An upright lead screw raises and lowers a wafer store. This gear turns the screw and passes its upward thrust to the bearing above.

- Heights count from the screw's shoulder: journal 10 mm in diameter, with a 3 mm cross hole at 13 mm; the bearing's inner ring, 15 mm outside, at 21 mm.
- Driving idler: 24 teeth, module 1, 20°, at 0 to 8 mm, with its axis 22 mm away.
- From 9 to 15 mm a plate comes within 11 mm of the axis. From 15 to 21 mm the gear stands in a 22 mm hole.
- Up to 600 rpm.
- Stalled motor: 1.9 N m, halved by the gears, gives 0.95 N m. The screw's peak thrust is 630 N.
- Room air, no guard of its own: it runs behind the host machine's interlocked panels; 100 a year.

The centres and the idler's 24 teeth leave 2 × 22 - 24 = 20 teeth. At 8 mm wide, a tooth sees 0.95 / 0.010 = 95 N, or about 95 / (8 × 1 × 0.32) = 37 MPa. Brass carries that and is easy to turn and hob.

The gear also fills the 21 mm between screw shoulder and bearing, so no separate spacer is needed. Above the teeth stands a hub of 16 mm diameter and 10 mm length, which passes the plate's edge with 3 mm to spare. A 3 mm hole through its middle meets the one in the journal, for a pin that carries the torque.

The last 3 mm narrow to 14 mm, so that they press only on the bearing's inner ring. The thrust alone gives 630 / 75 mm² = 8 MPa there.

Thrust face, hub, rim and bore are turned in one chucking, so the face stands square to the bore. The teeth are hobbed on that bore.

The part in build123d (millimetres):

```python
"""Driven gear. Its hub carries the screw's thrust to the bearing's inner ring.

Drawn upside down: z points down in service, from the teeth's upper face, and the screw's shoulder is z = 8.
"""

import math
from build123d import *

X = Vector(1, 0, 0)
Y = Vector(0, 1, 0)
ON = (Align.CENTER, Align.CENTER, Align.MIN)
SIDES = (1, -1)
JOURNAL_D = 10
DRIVE_X, TAIL_X = -382, -178  # lower faces of the two bearing blocks
BEARING_SHOULDER = 6
BEARING_FLOAT = 1
SLEEVE_D = 14
MOTOR_PLATE_T = 6
MODULE = 1
BACKLASH = 0.1
SCREW_TEETH = 20
GEAR_W = 8
GEAR_GAP = 1
SCREW_HUB_D = 16
SCREW_HUB_L = 10
CROSS_D = 3  # nominal diameter: that of the drilled hole
BEARING_X = (DRIVE_X + BEARING_SHOULDER, TAIL_X + BEARING_SHOULDER + BEARING_FLOAT)
GEAR_X = DRIVE_X - MOTOR_PLATE_T - GEAR_GAP


def sin(degrees):
    return math.sin(math.radians(degrees))


def cos(degrees):
    return math.cos(math.radians(degrees))


def aim(at, way, side=None):
    """A place whose z points along way and whose x points to side."""
    way = Vector(way).normalized()
    side = side or (Y if abs(way.X) > 0.9 else X)
    return Location(Plane(at, x_dir=side - way * side.dot(way), z_dir=way))


def rod(d, z0, z1, *places, mode=Mode.ADD):
    with Locations(*[place * Pos(0, 0, z0) for place in places or [Pos()]]):
        Cylinder(d / 2, z1 - z0, align=ON, mode=mode)


def hole(d, z0, z1, *places):
    rod(d, z0, z1, *places, mode=Mode.SUBTRACT)


def prism(sketch, z0, z1, place=Pos(), mode=Mode.ADD):
    extrude(place * Pos(0, 0, z0) * sketch, z1 - z0, dir=Plane(place).z_dir, mode=mode)


def spur_teeth(count):
    """An involute gear of 20 degrees, with a tooth on +x."""
    pitch = count * MODULE / 2
    base, root, tip = pitch * cos(20), pitch - 1.25 * MODULE, pitch + MODULE
    foot = max(base, pitch - MODULE)

    def involute(r):
        angle = math.acos(min(base / r, 1))
        return math.degrees(math.tan(angle) - angle)

    def flank(r, tooth, side):
        half = math.degrees((math.pi * MODULE / 2 - BACKLASH) / (2 * pitch)) + involute(pitch) - involute(r)
        angle = 360 * tooth / count + side * half
        return r * cos(angle), r * sin(angle)

    with BuildSketch(mode=Mode.PRIVATE) as flat:
        with BuildLine():
            for k in range(count):
                for side in SIDES:
                    Line(flank(root, k, side), flank(foot, k, side))
                    ThreePointArc(*(flank(r, k, side) for r in (foot, pitch, tip)))
                RadiusArc(flank(tip, k, 1), flank(tip, k, -1), tip)
                RadiusArc(flank(root, k + 1, -1), flank(root, k, 1), root)
        make_face()
    return flat.sketch


SCREW_GEAR_PIN = aim((0, 0, -SCREW_HUB_L / 2), X)

with BuildPart() as gear:
    prism(spur_teeth(SCREW_TEETH), 0, GEAR_W)
    rod(SCREW_HUB_D, -SCREW_HUB_L, 0)
    rod(SLEEVE_D, GEAR_X - BEARING_X[0], 0)
    hole(JOURNAL_D, GEAR_X - BEARING_X[0], GEAR_W)
    hole(CROSS_D, -SCREW_HUB_D, SCREW_HUB_D, SCREW_GEAR_PIN)

result = gear.part
```
